- Closes a two-piece ring clamp over two KF40 flanges and takes the nut's thrust.
- Origin on the pipe axis: x toward the hinge, y away from the lower half; mm.
- Flanges Ø55, backs at 15°; stack 9.9 ±0.1 tight, 11 at first. Tubes to Ø45. The lower half carries the rest of the groove.
- Link 7.85 thick, 7.5 wide, on a Ø4 m6 × 18 pin at (35.5, 5); swings 90°.
- Nut on x = −38, entering sideways: foot Ø13 up to y = 0.3, neck Ø8, nickel silver thrust shoulder Ø12 from 8.7, sleeve Ø13, 13 mm hexagon from 38.1. The foot must be able to jack this half open.
- Detent pin Ø5.9 along x at y = 25.2; its spring seats at x = −20.7. An M4 dog-point screw at x = −25.7 keeps it.
- 2.4 kN on the shoulder, 2.6 kN at the pin.
- Clean air, 150 °C; 1,500 yearly.

Most of the work here is the nut's fork. The neck enters a slot 8.4 mm wide, and the shoulder drops into a seat 1 mm deep, whose rim stops it slipping out under load. About 36 mm² carries 2.4 kN, so 67 MPa, which 304 stands bare against nickel silver.

The fork is 3.7 mm thick under the seat. Its underside at y = 5 is where the foot pushes to jack the half open. Above the seat a channel 13.4 mm wide takes the sleeve. The rim is stepped down to y = 37, so the spanner's handle sweeps further before it meets the crown.

The detent gets a flat-bottomed 6 mm hole, whose floor seats the spring, and a tapped hole from the face for its screw.

I mill all this from plate, then turn the groove together with the lower half, so both share an axis. It is 9.8 mm wide at diameter 55, and eased toward the split for the 11 mm stack.

CAD program (CadQuery, mm):

```python
"""Upper half."""

from math import radians, tan
import cadquery as cq

OD = 84
RIM_X = -2  # the rim's centre lies toward the bolt
THICK = 18
BORE = 48  # for KF40 tubes up to 45
RIM_CHAMFER = 0.7
BORE_CHAMFER = 0.8
EDGE_CHAMFER = 0.4
HINGE_GAP = 2
BOLT_GAP = 3
HINGE_CORNER_R = 3.5
BORE_CORNER_R = 1.2
STEP_X = -9.5  # step in the rim, which clears the spanner
STEP_Y = 37
STEP_CORNER_R = 1.2
FLANGE_D = 55
GROOVE_W = 9.8  # KF40 clamp, at the flanges' outside diameter with the halves concentric: it draws on the stack of 3 + 3.9 + 3
FLANK = 15
ROOT_D = 59
LIP_CHAMFER = 0.6  # leads the flanges in
RELIEF_GROW = 3  # the ends of each arc pass the unsqueezed stack: they are turned to a wider cone, which fades out 50 degrees from the split
RELIEF_SHIFT = 3.8  # of that cone's axis, toward the other half
RELIEF_D = 61
PIN_SEAT = 3.98  # press fit in both cheeks
PIN_SINK = 5.6
HINGE_X = 35.5
HINGE_Y = 5
PIVOT_X = -38
LINK_SLOT = 8
LINK_FLOOR = 9.2
FOOT_Y = -1.3  # with the halves concentric
SHOULDER_Z = 10
FLUTE_Z = 26.5
CHANNEL_W = 13.4
SEAT_SHIFT = 0.8  # toward the pipe: the nut leans there as the halves move, and its shoulder lies close behind the seat's outer rim
SEAT_DEPTH = 1
NECK_SLOT = 8.4
NECK_SHIFT = 0.4
FORK_Y = 5  # the fork's underside, where the foot jacks the clamp open
SCREW_X = -25.7
SCREW_D = 4
SCREW_SINK = 5.2
DETENT_HOLE = 6
DETENT_FLOOR_X = -20.7
SEAT_X = PIVOT_X + SEAT_SHIFT
SEAT_Y = FOOT_Y + SHOULDER_Z
NECK_X = PIVOT_X + NECK_SHIFT
DETENT_Y = FOOT_Y + FLUTE_Z


def flank_z(d):
    """Half the groove's width at diameter d."""
    return GROOVE_W / 2 + (FLANGE_D - d) / 2 * tan(radians(FLANK))


def corner(body, x, y):
    """The upright edge nearest to (x, y)."""
    return body.edges("|Z").edges(cq.selectors.NearestToPointSelector((x, y, 0))).val()


def outline():
    """The half's outline, at full thickness."""
    base = cq.Workplane("XY", origin=(0, 0, -THICK / 2))
    room = base.polyline([
        (-OD, BOLT_GAP / 2), (0, BOLT_GAP / 2), (0, HINGE_GAP / 2), (OD, HINGE_GAP / 2),
        (OD, OD), (STEP_X, OD), (STEP_X, STEP_Y), (-OD, STEP_Y),
    ]).close().extrude(THICK)
    body = (
        base.moveTo(RIM_X, 0).circle(OD / 2)
        .moveTo(0, 0).circle(BORE / 2)
        .extrude(THICK)
        .intersect(room)
    )
    body = body.newObject([corner(body, x, 0) for x in (-BORE / 2, BORE / 2)]).fillet(BORE_CORNER_R)
    body = body.newObject([corner(body, RIM_X + OD / 2, 0)]).fillet(HINGE_CORNER_R)
    body = body.newObject([corner(body, STEP_X, OD / 2)]).fillet(STEP_CORNER_R)
    return body.faces("|Z").edges().chamfer(EDGE_CHAMFER)


def turned(points):
    """Revolve a profile of (radius, z) points and its mirror image below z = 0."""
    below = [(r, -z) for r, z in reversed(points)]
    return cq.Workplane("XZ").polyline(points + below).close().revolve(360, (0, 0, 0), (0, 1, 0))


def ring():
    """The ring that both halves make together on the lathe."""
    lip = flank_z(BORE + 2 * LIP_CHAMFER)
    groove = turned([
        (0, THICK / 2),
        (BORE / 2 + BORE_CHAMFER, THICK / 2),
        (BORE / 2, THICK / 2 - BORE_CHAMFER),
        (BORE / 2, lip + LIP_CHAMFER),
        (BORE / 2 + LIP_CHAMFER, lip),
        (ROOT_D / 2, flank_z(ROOT_D)),
    ])
    return (
        cq.Workplane("XY", origin=(RIM_X, 0, -THICK / 2))
        .circle(OD / 2)
        .extrude(THICK)
        .edges("%CIRCLE")
        .chamfer(RIM_CHAMFER)
        .cut(groove)
    )


def relief():
    """The wider cone that eases the flanks toward the ends of a half."""
    return turned([(0, flank_z(-2 * RELIEF_GROW)), (RELIEF_D / 2, flank_z(RELIEF_D - 2 * RELIEF_GROW))])


def channel(x, width, floor):
    """Room for the nut above y = floor: round about x, and open to the outside."""
    return (
        cq.Workplane("XZ", origin=(x - CHANNEL_W, floor, 0))
        .slot2D(2 * CHANNEL_W + width, width)
        .extrude(floor - OD / 2)
    )


upper = (
    outline()
    .intersect(ring())
    .cut(relief().translate((0, -RELIEF_SHIFT, 0)))
    .cut(cq.Workplane("XY", origin=(HINGE_X, 0, 0)).box(OD / 2, 2 * LINK_FLOOR, LINK_SLOT))
    .cut(cq.Workplane("XY", origin=(PIVOT_X, 0, 0)).box(OD / 2, 2 * FORK_Y, CHANNEL_W))
)

# pin holes, sunk from both faces
for side in (1, -1):
    face = cq.Plane(origin=(0, 0, side * THICK / 2), xDir=(1, 0, 0), normal=(0, 0, side))
    upper = (
        upper.copyWorkplane(cq.Workplane(face))
        .pushPoints([(HINGE_X, side * HINGE_Y)])
        .cskHole(PIN_SEAT, PIN_SINK, 90, depth=THICK / 2)
    )

seat = (
    cq.Workplane("XZ", origin=(SEAT_X, SEAT_Y + SEAT_DEPTH, 0))
    .circle(CHANNEL_W / 2)
    .extrude(SEAT_DEPTH)
)
detent = (
    cq.Workplane("YZ", origin=(SEAT_X, DETENT_Y, 0))
    .circle(DETENT_HOLE / 2)
    .extrude(DETENT_FLOOR_X - SEAT_X)
)

upper = (
    upper
    .cut(channel(NECK_X, NECK_SLOT, 0))  # for the neck
    .cut(channel(SEAT_X, CHANNEL_W, SEAT_Y + SEAT_DEPTH))  # for the sleeve
    .cut(seat)  # its rim keeps the loaded nut in the fork
    .cut(detent)
    .copyWorkplane(cq.Workplane("XY", origin=(0, 0, THICK / 2)))
    .pushPoints([(SCREW_X, DETENT_Y)])
    .cskHole(SCREW_D, SCREW_SINK, 90, depth=THICK / 2)
)

result = upper
```
